Pressed by the thumb, this piece drives a rod that throws the used tip off a hand pipette. Zero is the rod's axis at the level of the handle's shoulder, with the ejector at rest. Sizes in mm.

- Channel, down from the shoulder: 3.65 ahead of and behind the axis, 17 wide in front, 13.6 behind, rear corners 1.6. Its walls close in by 0.5° downward, and its front wall continues above the shoulder.
- Rod: 3 across, with a knurled 2.5 shank from +7 to +14.5.
- Spring round the rod: 4.5 outside, pushing up at +7.
- Travel: 12, ended on the shoulder, which reaches 5.8 behind the axis.

The thumb presses about 4.6 behind the axis. The tip lets go after 2 mm, at 27 N; rough users put 45 N on the stop. Stay within 22 behind the axis. It meets ethanol and 121 °C steam. Make 20,000 a year.

The thumb pushes behind the rod, so the piece tries to tilt, and its stem has to guide it. The stem is 19 mm long, which leaves 7 mm in the channel at rest and 9 mm when the tip lets go. There the tilt puts 27 x 4.6/9 = 14 N on each end of the guided length. The stem has at least 0.2 mm of play ahead and behind.

I injection mould it in PP, which stands steam and ethanol.

A 14 mm deep pocket from below brings the spring to its seat. Above that, a 2.42 mm bore grips the 2.5 mm knurled shank, whose end stands on the bore's blind end.

The thumb pad is 18.4 mm wide and reaches 14.8 mm behind the axis. It thins from 6.4 to 3 mm and carries four ridges. Its underside lands on the shoulder after 12 mm. Hollows in stem and pad keep the walls even. They all open downward, so one core forms them.

The model, in CadQuery:

```python
"""Ejector pusher. Its origin is on the rod's axis at the pad's underside, at rest 12 above the brief's zero; X points behind, Z up."""

from math import radians, sin, tan
import cadquery as cq

DRAFT = 0.5
LEAN = tan(radians(DRAFT))
PRESS = 0.08
ROD_GRIP = 7.5
CHANNEL_L = 7.3
PAD_END, PAD_ROOT_T, PAD_END_T, RIDGES, RIDGE_X, RIDGE_PITCH, RIDGE_R = 14.8, 6.4, 3, 4, 1.8, 2.8, 0.7
PAD_W, CHANNEL_W, PUSHER_L, SPRING_POCKET, EJECTOR_D, SHANK_D = 18.4, 17, 19, 14, 3, 2.5


def trapezoid(root, end, wide, angle):
    """A trapezoid along X, wide at its root."""
    a = wide / 2
    b = a - (end - root) / tan(radians(angle))
    return cq.Sketch().polygon([(root, -a), (end, -b), (end, b), (root, a), (root, -a)])


def pad_plan(root, end, wide, nose_r, root_r):
    """The thumb pad's plan: a tongue along X that narrows from its root to a round nose."""
    return (
        trapezoid(root, end, wide, 83)
        .vertices(">X").fillet(nose_r)
        .reset()
        .vertices("<X").fillet(root_r)
        .reset()
    )


def channel_plan(inset=0):
    """The ejector's channel about the rod's axis, and, inset, the pusher's stem."""
    end = CHANNEL_L / 2 - inset
    return trapezoid(-end, end, CHANNEL_W - 2 * inset, 77).vertices(">X").fillet(1.6 - inset).reset()


root = 0.2 - CHANNEL_L / 2
slope = (PAD_ROOT_T - PAD_END_T) / (PAD_END - root)

# Thumb pad and its ridges
above = (
    cq.Workplane(cq.Plane(origin=(root, 0, PAD_ROOT_T), xDir=(1, 0, -slope), normal=(slope, 0, 1)))
    .rect(60, 60)
    .extrude(20)
)
part = (
    cq.Workplane("XY")
    .placeSketch(pad_plan(root, PAD_END, PAD_W, 5, 1.6))
    .extrude(PAD_ROOT_T + 1, taper=2)
    .cut(above)
    .faces(">Z").edges().fillet(1.2)
    .faces("<Z").edges().fillet(0.6)
)
bow = RIDGE_R * sin(radians(45))
for k in range(RIDGES):
    x = RIDGE_X + k * RIDGE_PITCH
    tip = (PAD_W - 5.5 - 0.9 * k) / 2
    flat = tip - RIDGE_R
    ridge = (
        cq.Workplane("YZ", origin=(x, 0, PAD_ROOT_T - slope * (x - root) - 0.2))
        .moveTo(-tip, 0)
        .threePointArc((-flat - bow, -bow), (-flat, -RIDGE_R))
        .lineTo(flat, -RIDGE_R)
        .threePointArc((flat + bow, -bow), (tip, 0))
        .close()
        .revolve(360, (0, 0), (1, 0))
    )
    part = part.union(ridge)

stem = (
    cq.Workplane("XY", origin=(0, 0, 1))
    .placeSketch(channel_plan(0.2))
    .extrude(-PUSHER_L - 1, taper=DRAFT)
)
part = part.union(stem)

# Bores for spring and rod, and hollows that keep the walls even
rod_r = (SHANK_D - PRESS) / 2
rod_z = SPRING_POCKET - PUSHER_L
bores = (
    cq.Workplane("XZ")
    .polyline([
        (0, -PUSHER_L),
        (2.5, -PUSHER_L),
        (2.5 - SPRING_POCKET * LEAN, rod_z),
        (EJECTOR_D / 2 + 0.1, rod_z),
        (rod_r, rod_z + 0.7),
        (rod_r, rod_z + ROD_GRIP),
        (0, rod_z + ROD_GRIP),
    ])
    .close()
    .revolve(360, (0, 0), (0, 1))
)
stem_hollows = (
    cq.Workplane("XY", origin=(0, 0, -PUSHER_L))
    .pushPoints([(-1.6, -4.8), (-1.6, 4.8)])
    .rect(7 - 2 * 0.8, 2.6 - 2 * 0.8)
    .offset2D(0.8)
    .extrude(PUSHER_L, taper=DRAFT)
)
root_hollows = (
    cq.Workplane("XY")
    .pushPoints([(-0.2, -4.8), (-0.2, 4.8)])
    .rect(3.6 - 2 * 0.6, 2.2 - 2 * 0.6)
    .offset2D(0.6)
    .extrude(PAD_ROOT_T / 2, taper=2)
)
pad_hollow = (
    cq.Workplane("XY")
    .center(8.2, 0)
    .rect(8.4 - 2 * 2, 11 - 2 * 2)
    .offset2D(2)
    .extrude(PAD_END_T - 1)
)

result = part.cut(bores).cut(stem_hollows).cut(root_hollows).cut(pad_hollow)
```
